We need 12 a year of the right-hand side rail of a climbing robot, which ties its upper frame together. Take the rail's lower inner edge as datum, with distances forward from the robot's centre. M5 screws enter a cross member at 89.5 and 102.5 mm, 18.4 mm up, and a stand at -125 mm, 11 and 25 mm up. A brace takes two M4 screws at -92.7 and -44.7 mm, 17 mm up. A hose plate hangs below on two M5 screws at -335 and -255 mm, 15 mm outboard. At 168 mm, also 15 mm outboard, an M8 eye takes a safety rope that pulls forward with 1,200 N, up to 82 mm above the datum. A groove along the top takes two keys, 10 mm wide and 38 mm long, each on two M3 screws: at -353 and -331 mm, and at 303 and 325 mm, all 15 mm outboard. The rail stands outdoors in the wet and should be light.

The rope pulls up to 60 mm above the rail's middle, so it bends the rail with 1,200 × 0.06 = 72 N m. A hollow 6063 profile, 30 x 45 mm with 2 mm walls, has a section modulus near 2,800 mm³ at the eye's holes and sees about 26 MPa. It is sawn to 732 mm, mitred 40° at both ends, drilled in a jig and anodised.

A hollow section must not be crushed by its screws. The M5 frame screws therefore bear on the inner wall only, and go in through 10 mm holes in the outer one. At the rope eye, a 12.1 mm hole in the floor of the top groove admits a sleeve that takes the M8 screw's squeeze.

Two-millimetre walls hold too little thread for brace and hose plate. Those places get 6 and 7 mm holes for M4 and M5 blind rivet nuts. The groove in the top is 14 mm wide and 5 mm deep.

The part in FreeCAD (millimetres):

```python
"""Right rail."""

import FreeCAD as App
import Part
from FreeCAD import Vector
from math import radians, tan

TALL_POST = (248, 96)
CROSS = (25.4, 12.7)
CROSS_Z = 262
RAIL_W = 30
RAIL_H = 45
RAIL_Z = 250
RAIL_Y = (-380, 352)
RAIL_WALL = 2
RAIL_FLOOR = 3  # of the groove
RAIL_GROOVE = (14, 5)
RAIL_MITRE = 40
RAIL_KEY_Y = (-342, 314)
ROPE_Y = 168  # an eye on each rail takes one leg of the safety rope's bridle
ROPE_SLEEVE_D = 12
STAND_T = 12.7
STAND_TOP = 282
GUSSET_SCREWS = (26, 74)
GUSSET_SCREW_DROP = 15
PIVOT_Y = -125
RAM_Y = TALL_POST[1]
HOSE_PLATE_Y = -295
X, Z = Vector(1, 0, 0), Vector(0, 0, 1)
BOTH = (1, -1)
CLEAR = {3: 3.4, 4: 4.5, 5: 5.5, 6: 6.6, 8: 8.4}
RIVET_NUT = {4: (6, 10, 4), 5: (7, 11.5, 5.5), 6: (9, 14, 6)}  # hole, length as set, plain length over wall and bulge


def drilled(at, way, d, depth):
    return Part.makeCylinder(d / 2, depth, Vector(*at), way)


def tapped(at, way, size, depth):
    return Part.makeCylinder(size / 2, depth, Vector(*at), way)


CROSS_SCREWS = [(RAM_Y + s * 6.5, CROSS_Z + CROSS[1] / 2) for s in BOTH]
STAND_RAIL_SCREWS = [(PIVOT_Y, z) for z in (261, 275)]
HOSE_PLATE_SCREWS = [HOSE_PLATE_Y + s * 40 for s in BOTH]


def rail_nuts():
    """Holes for blind rivet nuts, by their thread"""
    inner = [(PIVOT_Y + STAND_T / 2 + y, STAND_TOP - GUSSET_SCREW_DROP) for y in GUSSET_SCREWS]
    return {4: [drilled((0, y, z - RAIL_Z), X, RIVET_NUT[4][0], RAIL_WALL) for y, z in inner],
            5: [drilled((RAIL_W / 2, y, 0), Z, RIVET_NUT[5][0], RAIL_WALL) for y in HOSE_PLATE_SCREWS]}


def rail_holes():
    """The rail's origin is the lower edge of its inner face. Frame screws bear on the inner wall, and go in through the outer one."""
    middle = RAIL_W / 2
    holes = [tapped((middle, y + s * 11, RAIL_H - RAIL_GROOVE[1]), -Z, 3, RAIL_FLOOR) for y in RAIL_KEY_Y for s in BOTH]
    for y, z in CROSS_SCREWS + STAND_RAIL_SCREWS:
        holes += [drilled((RAIL_W, y, z - RAIL_Z), -X, 10, RAIL_WALL), drilled((0, y, z - RAIL_Z), X, CLEAR[5], RAIL_WALL)]
    holes += [drilled((middle, ROPE_Y, RAIL_H - RAIL_GROOVE[1]), -Z, ROPE_SLEEVE_D + 0.1, RAIL_FLOOR), drilled((middle, ROPE_Y, 0), Z, CLEAR[8], RAIL_WALL)]
    return holes + [h for nuts in rail_nuts().values() for h in nuts]


def prism(points, along):
    """A solid swept from the face through the corners."""
    return Part.Face(Part.makePolygon([*points, points[0]])).extrude(along)


def mirrored(points):
    """Corners on one side of the first axis, and their images on the other."""
    return [*points, *[(u, -v) for u, v in reversed(points)]]


def rail_section():
    """Outside and hollow of the profile, as (height, across) about the middle of its underside."""
    half, groove, floor = RAIL_W / 2, RAIL_GROOVE[0] / 2, RAIL_H - RAIL_GROOVE[1]
    outside = mirrored([(0, half), (RAIL_H, half), (RAIL_H, groove), (floor, groove)])
    hollow = mirrored([(RAIL_WALL, half - RAIL_WALL), (RAIL_H - RAIL_WALL, half - RAIL_WALL), (RAIL_H - RAIL_WALL, groove + RAIL_WALL), (floor - RAIL_FLOOR, groove + RAIL_WALL)])
    return outside, hollow


length = Vector(0, RAIL_Y[1] - RAIL_Y[0], 0)
outside, hollow = [prism([Vector(RAIL_W / 2 + v, RAIL_Y[0], u) for u, v in points], length) for points in rail_section()]
mitre = RAIL_W * tan(radians(RAIL_MITRE))
mitred = prism([Vector(0, RAIL_Y[0], 0), Vector(RAIL_W, RAIL_Y[0] + mitre, 0), Vector(RAIL_W, RAIL_Y[1] - mitre, 0), Vector(0, RAIL_Y[1], 0)], Z * RAIL_H)

result = outside.cut(hollow).common(mitred).cut(rail_holes()).removeSplitter()
Part.show(result)
```
